Two legs of a drone's landing gear lean apart and must be tied together by a level member where their axes are 431.6 mm apart. Each leg carries a clamp that faces inward: bore 29.65 mm, mouth 58 mm from the leg's axis, inner stop 26 mm from it, with a level 4 mm pin across it at 49 mm. The jaws close by only a few tenths. A hard landing spreads the legs with up to 290 N, and an allowance of 56 N m in the upright plane covers drift. The shop's lathe can't take long tubes. Two are used in each drone, 200 a year.

The clamps ask for a round end just under 29.65 mm, and standard drawn tube is 30 mm. I saw 30 × 1.5 mm tube in 7075 to 378 mm and grind about 32 mm of each end to 29.6 mm, since the lathe is ruled out. A short taper leads back to full size, which avoids a sharp step beside the clamp's mouth.

Between the stops there are 379.6 mm, so the tube has 0.8 mm of play at each end and the jaws alone set its place.

The ground end is the weak section, with a wall of 1.3 mm. On 783 mm³, 56 N m gives 71 MPa, far below this alloy's yield; the 290 N adds 3 MPa.

A 5 mm hole crosses each end for the 4 mm pin. It is wide on purpose, so that the pin backs the clamp and doesn't fight it. The holes lie level, where upright bending leaves little stress.

The model, in build123d:

```python
"""Upper cross tube. It is drawn along z from the middle of its length; as fitted, z and y lie level and x is upright."""

import math
from build123d import *

LEAD_IN = 0.5  # chamfer on bores and spigots
ARM_D = 50
LEAN = 24
SKID_X = 452
GEAR_D = 30
GEAR_WALL = 1.5
SHOE_D = 45
SKID_Z = SHOE_D / 2
RUNG_Z = (553, 233)
CLAMP_BORE, CLAMP_PLAY, SEAT_RUN_OUT = 29.65, 0.05, 1  # each clamped end is ground to 29.6, under the smallest drawn tube, so the jaws close by 0.16 to 0.26
END_PLAY = 1  # aimed at for each end; rounding the length to a whole millimetre leaves 0.8
CROSS_TEE = dict(lean=LEAN, run=(-15, 31), reach=58, stop=26, rib=23)  # the clamp on each leg: reach is its mouth and stop its inner stop, both from the leg's axis
PINCH_BACK = 9
BACKUP_HOLE = 5  # a pin through clamp and tube backs the friction; the tube's holes are wide, so that the jaws alone place it


def tan(degrees):
    return math.tan(math.radians(degrees))


def leg_x(z):
    return SKID_X - (z - SKID_Z) * tan(LEAN)


RUNG_L = [round(2 * (leg_x(z) - CROSS_TEE["stop"] - END_PLAY)) for z in RUNG_Z]


def half_section(points):
    """The section of a turned piece, as (radius, z)."""
    with BuildSketch(Plane.XZ) as section:
        Polygon(*points, align=None)
    return section.sketch


def cross_holes(piece, holes):
    """A tube with holes through both walls, each given as (z, angle from x, diameter)."""
    with BuildPart() as drilled:
        add(piece)
        for z, angle, d in holes:
            with Locations(Location((0, 0, z), angle)):
                Cylinder(d / 2, 2 * ARM_D, rotation=(0, 90, 0), mode=Mode.SUBTRACT)
    return drilled.part


SEAT_D = CLAMP_BORE - CLAMP_PLAY
CROSS_TUBES = [dict(length=length, ends=[(length / 2 - leg_x(z) + CROSS_TEE["reach"], 90)] * 2) for length, z in zip(RUNG_L, RUNG_Z)]


def backup_holes(length, ends):
    return [(side * (length / 2 - seat + PINCH_BACK), angle, BACKUP_HOLE) for side, (seat, angle) in zip((-1, 1), ends)]


def tube_end(length, seat, side):
    """The outside of a ground end, from the end face to the drawn tube, as (radius, z)."""
    r = SEAT_D / 2
    return [(radius, side * (length / 2 - back)) for radius, back in ((r - LEAD_IN, 0), (r, LEAD_IN), (r, seat + SEAT_RUN_OUT), (GEAR_D / 2, seat + 2 * SEAT_RUN_OUT))]


def clamped_tube(length, ends, holes=()):
    foot, top = (tube_end(length, seat, side) for side, (seat, _) in zip((-1, 1), ends))
    bore = GEAR_D / 2 - GEAR_WALL
    with BuildPart() as part:
        revolve(half_section([(bore, -length / 2), *foot, *top[::-1], (bore, length / 2)]), Axis.Z)
    return cross_holes(part.part, [*holes, *backup_holes(length, ends)])


result = clamped_tube(**CROSS_TUBES[0])
```
